- Four of these hang under the frame of a fruit crusher that lies across a round pail or basket. They stop it sliding off the rim, and it stands on them when set on a bench.
- Each is fixed under a 20 mm wide steel rail, at an M5 thread in the rail's underside.
- The rim's outer edge can pass as close as 9.75 mm to the thread's axis; the foot must stay inside that.
- Side push from the rim: about 80 N on a foot. On a bench, a quarter of 5.2 kg.
- Nothing hard may touch the bench or scratch it.
- Wet with juice, hosed, outdoors.
- The user moves it to another thread with a household tool.
- Needed: 40,000 a year.

EPDM rubber stands water and weather and doesn't mark a bench. The foot is 18 mm across at the rail, so its 9 mm radius leaves 0.75 mm to the largest rim. It narrows to 17 mm at the bottom, which helps it out of the mould, and the lower edge is rounded by 1 mm.

It hangs 10 mm below the rail to catch the rim. One M5 screw from below holds it, through a 5.5 mm hole. The head sits in a pocket 10.5 mm across and 5 mm deep. A pan head 3.7 mm high then stays 1.3 mm above the bench. The 5 mm of rubber left under the head is what the screw clamps.

It is compression moulded, parted at its top face.

The part in OpenSCAD (millimetres):

```openscad
// Foot.

$fn = 96;

M5_HOLE = 5.5;
FILLET = 1;
FOOT_D = 18;
FOOT_H = 10;
FOOT_TAPER = 1;
FOOT_FLOOR = 5;
FOOT_POCKET_D = 10.5;

eps = 0.01;

// Half section of the tapered body, with its bottom edge rounded
module foot_profile() {
    lean = atan(FOOT_TAPER / 2 / FOOT_H);
    fillet_x = (FOOT_D - FOOT_TAPER) / 2 + FILLET * (tan(lean) - 1 / cos(lean));
    steps = $fn / 4;

    polygon(concat(
        [[0, 0]],
        [for (i = [0 : steps])
            let (a = -90 + i * (90 - lean) / steps)
            [fillet_x + FILLET * cos(a), FILLET + FILLET * sin(a)]],
        [[FOOT_D / 2, FOOT_H], [0, FOOT_H]]
    ));
}

module foot() {
    difference() {
        rotate_extrude() foot_profile();

        // Screw hole
        translate([0, 0, -eps])
            cylinder(d = M5_HOLE, h = FOOT_H + 2 * eps);

        // Screw head pocket, open at the bottom
        translate([0, 0, -eps])
            cylinder(d = FOOT_POCKET_D, h = FOOT_H - FOOT_FLOOR + eps);
    }
}

foot();
```
